We need a seal between the two halves of a hand-held plastic box that is used in rain and spray (IP44). The joint is flat. Its outline is 50 mm wide, with straight sides, a straight top and a bottom edge curved to a 60 mm radius; it is 47.5 mm high in the middle, with 1.5 mm corners. The rear half meets the joint with a 2 mm wall. The front half has a lip that stands inside this wall, 2.15 mm in from the outline all round, with 1 mm corners. Four small screws close the box until its screw posts meet, which leaves a gap of 1.0 mm at the joint. The walls are thin, so the seal mustn't need much force, and it shouldn't bulge out of the joint. The box is opened only for repair. 30,000 a year.

The gap is fixed at 1.0 mm and the screws are small, so the seal has to be soft and take up moulding errors. I use closed-cell foam, 1.5 mm thick. The closed box squeezes it by a third, with little force on the 2 mm walls, and closed cells don't soak up water.

It is one continuous ring, so there is no joint to leak. The inner edge follows the lip, 2.15 mm in from the box's outline, and the lip locates it during assembly. The outer edge stays 0.2 mm inside the outline, which leaves the foam a little room to spread. That makes the ring 1.95 mm wide, enough to cut and handle without tearing.

A steel-rule die cuts it from sheet. The shape is flat, with one thickness and rounded corners, so the tool is cheap.

CAD program (CadQuery, mm):

```python
"""Gasket."""

import math

import cadquery as cq

BOX_W = 50
BOX_H = 47.5
BOX_ARC = 60
BOX_CORNER = 1.5
WALL = 2
LIP_PLAY = 0.15
GASKET_T = 1.5


def box_outline(inset, corner=1):
    x = BOX_W / 2 - inset
    top = BOX_H - inset
    arc_end = BOX_ARC - math.sqrt((BOX_ARC - inset) ** 2 - x**2)
    return (
        cq.Workplane("XY")
        .moveTo(-x, top)
        .lineTo(-x, arc_end)
        .threePointArc((0, inset), (x, arc_end))
        .lineTo(x, top)
        .close()
        .extrude(GASKET_T)
        .edges("|Z")
        .fillet(corner)
    )


gasket = box_outline(0.2, BOX_CORNER).cut(box_outline(WALL + LIP_PLAY))

result = gasket
```
